The fork joins a prosthetic shank to its ankle axle and houses the right-angle drive. It carries 130 N m and 1,000 N. Datum: ankle axis, in mm.
- Shank tube: lands 71 up, 14 behind; spigot 36, eight M3 on a 44.5 circle.
- Pinion bearings, same axis: cups 35 across, from 39.5 to 59.5 up; lower abutment 32 inside.
- Crown gear: 72 across. Crown, arm and spacers fill 15.5 either side of the middle.
- Axle: 12, in flanged bushes 14 outside.
- Foot cheeks: inner faces at 25.5. Their lugs, 10 across and 25 behind the axis, reach in to 21, and must stop the foot 30 degrees toes down and 20 up.
- Spring plunger: 10 across, 17 to the inner side, 30 in front; pushes up at 8 below.
- Thrust screw, M10 × 1: outer side, 14 behind, 27 up.
- Sensor arm: two M3 on the outer side, 46 up, 8 and 20 behind.

Three a year.

Gear mesh and axle must keep their places under 130 N m, so bearing housing and both legs are one piece, milled from 7075. A bolted fork would put joints between pinion and crown.

The legs run from 15.5 to 24.5, each 9 thick, which leaves 1 to the foot's cheeks. The gap's roof is at 37, 1 above the crown, and the legs run into it with a radius of 3 to ease the stress there. Under the bearing cups a lip 2.5 thick, open to 32, takes their thrust.

Round the tube's spigot the housing is 49 square with rounded corners and 6.5 of wall at its flats, or about 3 where a shallow recess in the front meets the bore. Behind each hub a notch follows the cheek's lug through its 50 degrees, so the end stops need no extra pieces. Only the inner leg has a nose, for the plunger. The outer one is tapped right through for the thrust screw, so that it can be set from outside.

The sensor arm's two holes are only 6.5 deep, with 5.5 of thread. Holes for M3 × 18 screws would be 8.5 deep and break into the seat of the bearing cups by up to 0.8. The sensor arm's designer is therefore asked to shorten its screws from M3 × 18 to M3 × 16, which still go in by 4.3.

The part in CadQuery (millimetres):

```python
"""Ankle fork."""

import cadquery as cq
from math import acos, atan2, ceil, cos, hypot, pi, radians, sin

ANKLE_Y, ANKLE_Z, TOES_DOWN, TOES_UP = -14, 125, 30, 20
PITCH = {2: 0.4, 2.5: 0.45, 3: 0.5, 4: 0.7, 5: 0.8, 6: 1, 8: 1.25}  # ISO 261, coarse
B30202, CUPS_L = (15, 35, 23.5), 20  # ISO 355, a pair back to back: bore, outside, width over the cones; width over the cups
LEAD_IN = 0.4
SHANK_D = 36
FLANGE_Z = 196
FLANGE_PCD = 44.5
FLANGE_SCREWS = 8
FORK_IN, FORK_HALF, FORK_DECK, FORK_R, FORK_HUB_R = 15.5, 24.5, 41.5, 18, 17.5
FORK_WAIST, FORK_ROUND_Z, HORN = (-14, 28, -11), 27, (24.9, -16.5, 3)
STOP_AT = 25
STOP_D = 10
NOSE = (-30, -3, 5)
FORK_WINDOW, FORK_WINDOW_Z, FORK_WINDOW_DEPTH = (22, 10), 55, 3.5
LOW_DECK = 37
LOW_DECK_FRONT = -6
LOW_DECK_R = 8.5
CUP_LIP = 2.5
CUP_ABUTMENT = 32
LEG_ROOT_R = 3  # between the fork's legs and its low deck
THRUST_D = 10
THRUST_Z = 27
AXLE_BUSH = 14
SENSOR_ARM_SCREWS = [(8, 46), (20, 46)]


def wrap(workplane, circles):
    """The outline of a band drawn counter-clockwise round circles (u, v, r); it passes a negative radius as a hollow."""
    spans = []
    for (u0, v0, r0), (u1, v1, r1) in zip(circles, circles[1:] + circles[:1]):
        out = atan2(v1 - v0, u1 - u0) - acos((r0 - r1) / hypot(u1 - u0, v1 - v0))
        spans.append((out, (u0 + r0 * cos(out), v0 + r0 * sin(out)), (u1 + r1 * cos(out), v1 + r1 * sin(out))))
    outline = workplane.moveTo(*spans[-1][2])
    for (u, v, r), (before, _, _), (after, end, onward) in zip(circles, spans[-1:] + spans, spans):
        turn = (after - before) % (2 * pi) if r > 0 else -((before - after) % (2 * pi))
        if r and 1e-6 < abs(turn) < 2 * pi - 1e-6:
            middle = before + turn / 2
            outline = outline.threePointArc((u + r * cos(middle), v + r * sin(middle)), end)
        outline = outline.lineTo(*onward)
    return outline.close()


def tapped(places, d, engaged):
    """Blind threads for screws that go in by engaged."""
    thread = ceil(2 * (engaged + 1.5 * PITCH[d]) + 0.2) / 2
    depth = ceil(2 * (thread + 1.6 * PITCH[d])) / 2
    return places.cboreHole(round(d - PITCH[d] + 0.01, 1), d, thread, depth)


FORK_TOP, SHANK_Y = FLANGE_Z - ANKLE_Z, -ANKLE_Y
CUPS_Z = LOW_DECK + CUP_LIP


def fork_leg(x, nose):
    """A leg of the fork from the side; the notch behind the hub ends the foot's travel both ways."""
    front, back, hub = SHANK_Y - FORK_HALF, SHANK_Y + FORK_HALF, (0, 0, FORK_HUB_R)
    notch = [(STOP_AT * cos(radians(a)), STOP_AT * sin(radians(a)), -STOP_D / 2 - 0.02) for a in (-TOES_UP, TOES_DOWN)]
    return wrap(
        cq.Workplane("YZ", origin=(x, 0, 0)),
        [(back, FORK_TOP, 0), (front, FORK_TOP, 0), (front, FORK_DECK, 0), FORK_WAIST,
         *([NOSE, (-19.5, NOSE[1] - NOSE[2] - 4.2, -4.2)] if nose else []), hub, HORN, *notch, (back, FORK_DECK, 0)],
    )


part = fork_leg(-FORK_HALF, False).extrude(FORK_HALF + FORK_IN)
part = part.union(fork_leg(FORK_IN, True).extrude(FORK_HALF - FORK_IN))

# the room between the legs
between_legs = (
    cq.Workplane("XY", origin=(0, 0, LOW_DECK))
    .rect(2 * FORK_IN, 4 * FORK_HALF)
    .extrude(-FORK_TOP - LOW_DECK)
    .edges("|Y and >Z")
    .fillet(LEG_ROOT_R)
)
part = part.cut(between_legs)

# the step in front of the low deck
deck_step = (
    cq.Workplane("XY", origin=(-FORK_IN, -2 * FORK_HALF, LOW_DECK))
    .box(2 * FORK_IN, LOW_DECK_FRONT + 2 * FORK_HALF, FORK_DECK - LOW_DECK, centered=False)
    .edges("|Z and >Y")
    .fillet(LOW_DECK_R)
)
part = part.cut(deck_step)

# the round upright corners
round_base = cq.Workplane("XY", origin=(0, SHANK_Y, FORK_ROUND_Z))
rounded = round_base.rect(2 * FORK_HALF, 2 * FORK_HALF).extrude(FORK_TOP).edges("|Z").fillet(FORK_R)
part = part.cut(round_base.rect(80, 80).extrude(FORK_TOP).cut(rounded))

window = (
    cq.Workplane("XZ", origin=(0, SHANK_Y - FORK_HALF, FORK_WINDOW_Z))
    .rect(*FORK_WINDOW)
    .extrude(-FORK_WINDOW_DEPTH)
    .edges("|Y")
    .fillet(3.2)
)
part = part.cut(window)

# the shank's bore and the seat of the bearing cups
bore = (
    cq.Workplane("XZ", origin=(0, SHANK_Y, 0))
    .polyline([
        (0, FORK_TOP),
        (SHANK_D / 2 + LEAD_IN, FORK_TOP),
        (SHANK_D / 2, FORK_TOP - LEAD_IN),
        (SHANK_D / 2, CUPS_Z + CUPS_L),
        (B30202[1] / 2, CUPS_Z + CUPS_L),
        (B30202[1] / 2, CUPS_Z),
        (CUP_ABUTMENT / 2, CUPS_Z),
        (CUP_ABUTMENT / 2, LOW_DECK - LEG_ROOT_R),
        (0, LOW_DECK - LEG_ROOT_R),
    ])
    .close()
    .revolve(360, (0, 0), (0, 1))
)
part = part.cut(bore)

flange = cq.Workplane("XY", origin=(0, SHANK_Y, FORK_TOP))
part = tapped(part.copyWorkplane(flange).polarArray(FLANGE_PCD / 2, 22.5, 360, FLANGE_SCREWS), 3, 7.5)

# the axle's bushes, one in each leg
axle = (
    cq.Workplane("XY")
    .polyline([
        (-FORK_HALF, 0),
        (-FORK_HALF, AXLE_BUSH / 2 + LEAD_IN),
        (-FORK_HALF + LEAD_IN, AXLE_BUSH / 2),
        (FORK_HALF - LEAD_IN, AXLE_BUSH / 2),
        (FORK_HALF, AXLE_BUSH / 2 + LEAD_IN),
        (FORK_HALF, 0),
    ])
    .close()
    .revolve(360, (0, 0), (1, 0))
)
part = part.cut(axle)

sensor_side = cq.Workplane(cq.Plane(origin=(-FORK_HALF, 0, 0), xDir=(0, -1, 0), normal=(-1, 0, 0)))
sensor_screws = part.copyWorkplane(sensor_side).pushPoints([(-y, z) for y, z in SENSOR_ARM_SCREWS])
part = tapped(sensor_screws, 3, 4.3)  # they end short of the bearing cups' seat

thrust = cq.Workplane("YZ", origin=(-FORK_HALF, SHANK_Y, THRUST_Z)).circle(THRUST_D / 2).extrude(FORK_HALF - FORK_IN)
part = part.cut(thrust)

result = part
```
